Three joints of a robot arm need a hard end stop, all with the same pin. It stands in a blind bore, 25 ± 0.01 mm in diameter and 30 mm deep, in cast iron or cast aluminium. A polyurethane sleeve, 25 × 31 × 22 mm, goes round the part that stands out, and must stay on. The pin stands in one link of the joint, and the other link must meet the sleeve from the side before it touches anything else.

Worst loads, measured from the mouth of the bore: 22 kN at 16 mm, when a motor pushes with its peak torque, and about 31 kN at 13 mm in a crash of the one joint whose counterpart yields at that force. Fitters must be able to draw the pin out again from the front. The pins are exposed to workshop air. We need 600 a year.

The crash governs: 31 kN × 13 mm = 403 N m. A 25 mm round section has a modulus of 1,534 mm³, so the pin sees about 263 MPa at the mouth of the bore. Heat-treated 42CrMo4 takes that with a good margin; plain mild steel would yield.

The pin is turned from bar in one piece, 55 mm long. Its shank is 25.04 mm, a heavy press in the bore, and fills all 30 mm of depth. The next 22 mm carry the sleeve. A head 28 mm wide and 3 mm thick keeps the sleeve on, yet stays 1.5 mm inside its outer surface, so the link meets the polyurethane first. The sleeve goes on from the shank's end before the pin is pressed in.

An M12 thread, 14 mm deep in the head, takes a puller. Thick cast iron grips the shank with about 90 MPa on 2,356 mm², so at a friction of 0.12 it takes some 25 kN to draw the pin. An M8 screw of class 8.8 bears only 21 kN, an M12 screw 49 kN. The thread's drill stops 4 mm outside the mouth of the bore, where the pin bends most. Chamfers of 0.5 mm lead the shank in. The head is painted against rust; the shank stays bare for its fit.

A solid pin would shut air in the blind bore. Squeezed from 30 mm to the last 0.5 mm, it would reach about 6 MPa and push back with 3 kN. A 3 mm hole along the axis, from the thread to the shank's end, lets it out; there it costs no strength worth counting. Once the pin is in, a dab of grease in the thread keeps damp out of the hole.

CAD program (build123d, mm):

```python
"""Stop pin."""

import math
from typing import NamedTuple
from build123d import *

FLAT = Plane.XY
CENTRE = (0, 0)
DRILL_POINT = math.tan(math.radians(20))  # height over radius of a 140 degree point
LEAD_IN = 0.5  # chamfer on bores, pilots and shaft ends
PRESS = 0.02  # interference on the radius
PITCH = {3: 0.5, 4: 0.7, 5: 0.8, 6: 1, 8: 1.25, 10: 1.5, 12: 1.75, 16: 2}
CLEARANCE = {3: 3.4, 4: 4.5, 5: 5.5, 6: 6.6, 8: 9, 10: 11, 12: 13.5, 16: 18}
COUNTERBORE = {3: 6.5, 4: 8, 5: 10, 6: 11, 8: 15, 10: 18, 12: 20, 16: 30}


class Holes(NamedTuple):
    """Like holes from start to end. kind: plain, clear (for a screw of size d), sunk, tapped or reamed; seat: the floor of a counterbore; wide: its diameter, if not the usual one."""

    plane: Plane
    spots: list
    start: float
    end: float
    d: float
    kind: str
    through: bool = True
    seat: float | None = None
    pitch: float | None = None
    wide: float | None = None


class Round(NamedTuple):
    """A turned shape along z from start; steps are (diameter, end), or (first diameter, last diameter, end) for a cone."""

    start: float
    outside: list
    inside: list = []
    edge: float = LEAD_IN

    @property
    def end(self):
        return self.outside[-1][-1]


def tapped(plane, spots, start, end, d, through=False, **more):
    return Holes(plane, spots, start, end, d, "tapped", through, **more)


STOP_D = 25
STOP_SOCKET = 30
STOP_HIGH = 22
STOP_PIN = Round(-STOP_SOCKET, [(STOP_D + 2 * PRESS, STOP_HIGH), (STOP_D + 3, STOP_HIGH + 3)])
STOP_PIN_THREAD = tapped(FLAT, [CENTRE], STOP_PIN.end, STOP_PIN.end - 14, 12)  # for a puller: it takes some 25 kN to draw the pin
STOP_PIN_VENT = Holes(FLAT, [CENTRE], STOP_PIN_THREAD.end, STOP_PIN.start, 3, "plain")  # lets the air out of the blind bore


def outline(corners, inset=0.0):
    """A closed wire through corners (u, v, radius), drawn in by inset."""
    points = [Vector(c[0], c[1]) for c in corners]
    hand = math.copysign(1, sum(a.cross(b).Z for a, b in zip(points, points[1:] + points[:1])))
    turns = []
    for k, (p, c) in enumerate(zip(points, corners)):
        a, b = (p - points[k - 1]).normalized(), (points[(k + 1) % len(points)] - p).normalized()
        angle = math.atan2(a.cross(b).Z, a.dot(b))
        p = p + Vector(-a.Y - b.Y, a.X + b.X) * (hand * inset / (1 + a.dot(b)))
        if len(c) > 2 and c[2]:
            r = max(c[2] - inset * hand * math.copysign(1, angle), 1)
            reach = r * math.tan(abs(angle) / 2)
            turns.append((p - a * reach, p + (b - a).normalized() * (r / math.cos(angle / 2) - r), p + b * reach))
        else:
            turns.append((p,))
    edges = []
    for here, after in zip(turns, turns[1:] + turns[:1]):
        if len(here) == 3:
            edges.append(Edge.make_three_point_arc(*here))
        if (after[0] - here[-1]).length > 1e-6:
            edges.append(Edge.make_line(here[-1], after[0]))
    return Wire(edges)


def spin(plane, centre, section, mode=Mode.ADD):
    """Revolves a half section (radius, level, corner radius) about the plane's normal through centre."""
    origin = plane.from_local_coords(centre)
    half = Plane(origin, x_dir=plane.x_dir, z_dir=-plane.y_dir) * Face(outline(section))
    return revolve(half, Axis(origin, plane.z_dir), mode=mode)


def staircase(start, steps):
    points = []
    for step in steps:
        points += [(step[0] / 2, start), (step[-2] / 2, step[-1])]
        start = step[-1]
    return [p for k, p in enumerate(points) if not k or p != points[k - 1]]


def broken(points, edge, hand, sharp=()):
    """The open line with a chamfer on each square corner that turns to the given hand, but for the sharp ones."""
    line = [points[0]]
    for before, p, after in zip(points, points[1:], points[2:]):
        a, b = Vector(p) - Vector(before), Vector(after) - Vector(p)
        size = min(edge, 0.4 * a.length, 0.4 * b.length)
        a, b = a.normalized(), b.normalized()
        line += [(p[0] - a.X * size, p[1] - a.Y * size), (p[0] + b.X * size, p[1] + b.Y * size)] if size > 0.1 and a.cross(b).Z * hand > 0.99 and p not in sharp else [p]
    return line + [points[-1]]


def contours(shape):
    """The outer and the inner line of a Round as (radius, z), with their lead-ins."""
    outer = broken([(0, shape.start), *staircase(shape.start, shape.outside), (0, shape.end)], shape.edge, 1)[1:-1]
    if not shape.inside:
        return outer, [(0, shape.start), (0, shape.end)]
    return outer, broken([(999, shape.start), *staircase(shape.start, shape.inside), (999, shape.end)], shape.edge, -1)[1:-1]


def turned(shape):
    outer, inner = contours(shape)
    return spin(FLAT, CENTRE, outer + inner[::-1])


def drill_size(holes):
    if holes.kind == "tapped":
        return round(holes.d - (holes.pitch or PITCH[holes.d]) + 0.001, 1)
    if holes.kind == "reamed":
        return round(holes.d - (0.2 if holes.d < 13 else 0.5), 1)
    return CLEARANCE[holes.d] if holes.kind in ("clear", "sunk") else holes.d


def drill_depth(holes):
    """How deep the drill's full diameter goes: three pitches past a blind thread, 1 mm past a reamer."""
    past = 3 * (holes.pitch or PITCH[holes.d]) if holes.kind == "tapped" else holes.kind == "reamed"
    return abs(holes.end - holes.start) + past * (not holes.through)


def hole_line(holes):
    """One of the Holes as (radius, depth)."""
    r, deep, core = (holes.d if holes.kind in ("tapped", "reamed") else drill_size(holes)) / 2, abs(holes.end - holes.start), drill_size(holes) / 2
    line = [(r, 0)]
    if holes.seat is not None:
        wide, seat = (holes.wide or COUNTERBORE[holes.d]) / 2, abs(holes.seat - holes.start)
        line = [(wide, 0), (wide, seat), (r, seat)]
    if holes.kind == "sunk":  # ISO 10642
        line = [(1.12 * holes.d, 0), (r, 1.12 * holes.d - r)]
    line.append((r, deep))
    if drill_depth(holes) > deep:
        line += [(core, deep), (core, drill_depth(holes))]
    return [(0, 0), *line, (0, drill_depth(holes) + (0 if holes.through else core * DRILL_POINT))]


def drill(*patterns):
    for holes in patterns:
        way = math.copysign(1, holes.end - holes.start)
        cutter = Solid.revolve(Plane.XZ * Face(outline([(r, way * depth) for r, depth in hole_line(holes)])), 360, Axis.Z)
        add([holes.plane.location * Pos(u, v, holes.start) * cutter for u, v in holes.spots], mode=Mode.SUBTRACT)


with BuildPart() as part:
    turned(STOP_PIN)
    drill(STOP_PIN_THREAD, STOP_PIN_VENT)

result = part.part
```
